The cylinder body of a bag gripper's jaw drive, at 6.5 bar. Datum: centre of the bottom face; y to the rear, z up.

- Piston: 40 mm diameter, 10 mm long, 24 mm stroke, top at z 64 when raised.
- Rod: 16 mm, downward, with a snap-in seal 22 mm across and 4 mm high.
- Under the seal an arm 16 mm wide moves between z 23 and −9 and leaves through the rear.
- Rear plate: two M6 screws from the front at x ±18.5, z 21; two 4 mm dowels at x ±18.5, z 9.
- Top cover at z 58: M4 at x, y ±21.5, a 43 mm O-ring, closing air at x −15.5, y 22.
- Bottom cover: M4 at x ±14, y −14 and 16.
- Hose cartridges: 12 mm across, 7 mm deep, both sides, y 16, z 31.5.
- A 52 mm magnetic sensor clamps in a T-slot on the left.
- 60 a year.

Holes enter from all six sides, and 60 a year won't pay for a casting tool, so it is milled from a block of 6061, 52 mm square and 63.5 mm high with its lip. Aluminium also lets the sensor see the piston's magnet.

From the top comes the 40 mm bore. A thin lip, 43 mm outside and 5.5 mm high, carries it on into the cover and holds the cover's O-ring. From below comes a 23.5 mm deep room for the arm, open to the rear. Between the two, 6 mm of metal holds the rod seal behind a lip.

The bore's wall is 6 mm, and 3.3 mm behind the sensor groove. There the hoop stress is 0.65 × 20 / 3.3 = 4 MPa. The M6 screws pass under the bore's floor. The hose cavities sit far enough back to leave about 1.5 mm to the bore, and small drillings lead from them to below the piston and up to the cover.

CAD program (build123d, mm):

```python
"""Clamp body."""

import math
from collections import namedtuple
from build123d import *

ROD_HOLE = 16.5
ROD_THREAD = 14
GROOVE_W = 5
T_SLOT = (7, 1.3)  # undercut at the floor of a switch groove
PISTON_L = 10
WIPER_D, WIPER_H, WIPER_LIP = 22, 4, 1  # each rod seal snaps in behind a lip, which holds it against the air
SEAL_STACK = WIPER_H + 2 * WIPER_LIP
BODY_W = 52
BODY_H = 58
BODY_Z = 76
BODY_CORNER = 3.5
CLAMP_BORE = 40
CLAMP_STROKE = 24
BODY_LIP_D, BODY_LIP_H, END_GAP = 43, 5.5, 0.5  # the gap lets the air round the lip and under the piston
CLAMP_PISTON_Z = BODY_Z + BODY_H + BODY_LIP_H + END_GAP - PISTON_L
BODY_FLOOR = CLAMP_PISTON_Z - CLAMP_STROKE - END_GAP - BODY_Z
BODY_ROOM = BODY_FLOOR - SEAL_STACK
BODY_PORT, BODY_SCREW, BODY_DOWEL_Z, BODY_SCREW_SINK = (16, 31.5), (18.5, 21), 9, 2  # the ports lie clear of the bore
CARTRIDGE_D, CARTRIDGE_SEAT, TOP_WAY = 12, 7, (-15.5, 22)  # cavities for the push-in cartridges; where the closing air rises
TOP_SCREW = 21.5
BOTTOM_SCREWS = [(x, y) for x in (-14, 14) for y in (-14, 16)]
ARM_W = 16
G18, G14 = 9.73, 13.16  # ISO 228 pipe threads G1/8 and G1/4
PITCH = {3: 0.5, 4: 0.7, 5: 0.8, 6: 1, 8: 1.25, 10: 1.5, ROD_THREAD: 1, G18: 0.907, G14: 1.337}
DRILL_POINT = math.tan(math.radians(20))
LEAD_IN = 0.4
SLIP = 0.03
UP, DOWN, LEFT, RIGHT, FRONT, BACK = (0, 0, 1), (0, 0, -1), (-1, 0, 0), (1, 0, 0), (0, -1, 0), (0, 1, 0)
ON = (Align.CENTER, Align.CENTER, Align.MIN)
Drilling = namedtuple("Drilling", "kind at along d depth through", defaults=[False])


def square(half):
    return [(x, y) for x in (-half, half) for y in (-half, half)]


def pilot(hole):
    """Diameter and depth of the drill that goes ahead of a tap or a reamer."""
    if hole.kind == "tap":
        return round(hole.d - PITCH[hole.d] + 0.01, 1), hole.depth + (0 if hole.through else 1.5 * PITCH[hole.d] + 0.2)
    return round(hole.d - (0.2 if hole.d < 13 else 0.5), 1), hole.depth + (0 if hole.through else 0.7)


def tapped(at, along, d, screw, through=False):
    """A thread for a screw that goes in so far; through: a thread right through that thickness."""
    return Drilling("tap", at, along, d, screw if through else screw + 1.5 * PITCH[d] + 0.1, through)


def seal_groove(face):
    """The groove for a rod seal, behind the face at that height."""
    return Drilling("groove", (0, 0, face + WIPER_LIP), UP, WIPER_D, WIPER_H)


def hole_profile(hole):
    r = hole.d / 2
    if hole.kind == "sink":
        return [(0, 0), (r, 0), (0, r)]
    if hole.kind in ("seat", "groove"):
        return [(0, 0), (r, 0), (r, hole.depth), (0, hole.depth)]
    mouth = [(r + LEAD_IN, 0), (r, LEAD_IN)] if hole.kind in ("ream", "bore") else [(r, 0)]
    if hole.through or hole.kind == "bore":
        return [(0, 0), *mouth, (r, hole.depth), (0, hole.depth)]
    if hole.kind == "drill":
        return [(0, 0), *mouth, (r, hole.depth), (0, hole.depth + r * DRILL_POINT)]
    d, depth = pilot(hole)
    return [(0, 0), *mouth, (r, hole.depth), (d / 2, hole.depth), (d / 2, depth), (0, depth + d / 2 * DRILL_POINT)]


def turned(profile):
    """A body of revolution about z from (radius, height) points."""
    with BuildPart() as body:
        with BuildSketch(Plane.XZ):
            with BuildLine():
                Polyline(*profile, close=True)
            make_face()
        revolve(axis=Axis.Z)
    return body.part


def drill(holes):
    """Cuts a table of holes from the part that is being built."""
    for hole in holes:
        add(seat(hole.at, hole.along) * turned(hole_profile(hole)), mode=Mode.SUBTRACT)


def cut_square(width, corner):
    with BuildSketch() as face:
        Rectangle(width, width)
        chamfer(face.vertices(), corner)
    return face.sketch


def seat(at, way=UP):
    """The place of a part whose own z points that way."""
    return Location(Plane(at, x_dir=BACK if abs(way[0]) > 0.999 else Vector(RIGHT) - Vector(way).normalized() * Vector(way).normalized().X, z_dir=way))


BODY_GROOVE, BODY_FLUTE, FLUTE_DEPTH, BODY_EDGE = 2.7, 22, 0.8, 0.3
BODY_LIPS = [  # the edges of grooves and flute, which a hand meets
    *[(i * BODY_W / 2, j * GROOVE_W / 2) for i, j in square(1)],
    *[(side * width / 2, depth - BODY_W / 2) for side in (-1, 1) for width, depth in ((BODY_FLUTE, 0), (GROOVE_W, FLUTE_DEPTH))],
]
PORT_FLOOR, LOW_WAY = BODY_W / 2 - CARTRIDGE_SEAT, (6, BODY_FLOOR - 2.1)  # x and z of the opening air's way under the bore
BODY_HOLES = [
    Drilling("bore", (0, 0, BODY_H + BODY_LIP_H), DOWN, CLAMP_BORE, BODY_H + BODY_LIP_H - BODY_FLOOR),
    Drilling("drill", (0, 0, 0), UP, ROD_HOLE, BODY_FLOOR, True),
    seal_groove(BODY_ROOM),
    *[tapped((x, y, BODY_H), DOWN, 4, 8) for x, y in square(TOP_SCREW)],
    *[tapped((x, y, 0), UP, 4, 6) for x, y in BOTTOM_SCREWS],
    *[hole for x in (-BODY_SCREW[0], BODY_SCREW[0]) for hole in (
        Drilling("seat", (x, -BODY_W / 2, BODY_SCREW[1]), BACK, 10.5, BODY_SCREW_SINK),
        Drilling("drill", (x, -BODY_W / 2, BODY_SCREW[1]), BACK, 6.6, BODY_W, True),
        Drilling("ream", (x, BODY_W / 2, BODY_DOWEL_Z), FRONT, 4 + SLIP, 5),
    )],
    *[Drilling("bore", (side * BODY_W / 2, *BODY_PORT), (-side, 0, 0), CARTRIDGE_D, CARTRIDGE_SEAT) for side in (-1, 1)],
    # From the right port to below the piston, and from the left one up to the cover
    Drilling("drill", (PORT_FLOOR, BODY_PORT[0], LOW_WAY[1]), LEFT, 2.5, PORT_FLOOR - LOW_WAY[0] + 1),
    Drilling("drill", (LOW_WAY[0], BODY_PORT[0], BODY_FLOOR), DOWN, 3, BODY_FLOOR - LOW_WAY[1]),
    Drilling("drill", (-PORT_FLOOR, TOP_WAY[1] - 1.5, BODY_PORT[1]), RIGHT, 2.5, PORT_FLOOR + TOP_WAY[0] + 1),
    Drilling("drill", (*TOP_WAY, BODY_H), DOWN, 3, BODY_H - BODY_PORT[1] + 1),
]

plan = cut_square(BODY_W, BODY_CORNER)
with BuildPart() as body:
    extrude(plan, BODY_H)
    with BuildSketch():  # switch grooves in the front and the sides
        with PolarLocations(BODY_W / 2, 3, 180, 270):
            Rectangle(2 * BODY_GROOVE, GROOVE_W)
        with Locations((0, -BODY_W / 2)):
            Rectangle(BODY_FLUTE, 2 * FLUTE_DEPTH)
        with Locations((BODY_GROOVE - (BODY_W + T_SLOT[1]) / 2, 0)):
            Rectangle(T_SLOT[1], T_SLOT[0])
    extrude(amount=BODY_H, mode=Mode.SUBTRACT)
    chamfer(body.edges().filter_by(Axis.Z).filter_by(lambda e: any(math.dist((e.center().X, e.center().Y), lip) < 0.01 for lip in BODY_LIPS)), BODY_EDGE)
    with Locations((0, 0, BODY_H)):
        Cylinder(BODY_LIP_D / 2, BODY_LIP_H, align=ON)
    chamfer(body.edges().group_by(Axis.Z)[-1], LEAD_IN)
    with BuildSketch():  # room for the wedge driver's arm, open to the rear
        Circle(WIPER_D / 2 + 0.5)
        with Locations((0, BODY_W / 2)):
            Rectangle(ARM_W + 1, BODY_W)
    extrude(amount=BODY_ROOM, mode=Mode.SUBTRACT)
    drill(BODY_HOLES)

result = body.part
```
